The arm of a sensor frame swings on this bearing, 29° up and 19° down, under water and without grease. The arm is aluminium, 3.04 mm thick, with a reamed 8.00 mm hole. It turns on a stainless journal of 5.95 mm.

Take the arm's inner face as datum. On that side the journal has a shoulder 15 mm across, 1.15 mm away. On the far side an acetal washer, 12 mm across, stands 0.15 mm off the arm's outer face and should run on the arm itself. I want 0.15 mm of end play on each side and no metal rubbing on metal.

With the frame jammed and its servo stalled, the pivot sees about 90 N across the journal. A knock on the pool's wall adds 30 N along it. 300 a year.

Acetal runs on wet stainless steel without grease and hardly swells, so the bush is turned from acetal rod, bored and parted off in one holding.

Its barrel is 8.06 mm, a light press in the 8.00 mm hole. That closes the 6.10 mm bore to about 6.04, which leaves 0.09 mm of play on the journal. A flange 15 mm across and 1 mm thick lies between arm and shoulder. It takes the side knock and leaves the 0.15 mm of end play.

The barrel is 2.8 mm long in a 3.04 mm arm. It stays below the outer face, so the washer runs on the arm. The flange lies outside the hole and its bore stays near 6.10 mm, so the journal bears on the barrel alone. There 90 N gives 90 / (6.04 x 2.8) = 5.3 MPa, which is light for acetal. A 0.3 mm chamfer starts the press.

CAD program (OpenSCAD, mm):

```openscad
// Pivot bush.
//
// z = 0 is the flange's face toward the shoulder. The arm's inner face lies at z = 1, and the barrel points to the arm's outer face, +z.

$fn = 96;

BUSH_FLANGE_D = 15;
BUSH_FLANGE_T = 1;
BUSH_D = 8.06;
BUSH_L = 2.8;
BUSH_BORE = 6.1;
BUSH_CHAMFER = 0.3;

module bush() {
    top = BUSH_FLANGE_T + BUSH_L;
    rotate_extrude()
        polygon([
            [BUSH_BORE / 2, 0],
            [BUSH_FLANGE_D / 2, 0],
            [BUSH_FLANGE_D / 2, BUSH_FLANGE_T],
            [BUSH_D / 2, BUSH_FLANGE_T],
            [BUSH_D / 2, top - BUSH_CHAMFER],
            [BUSH_D / 2 - BUSH_CHAMFER, top],
            [BUSH_BORE / 2, top]
        ]);
}

bush();
```
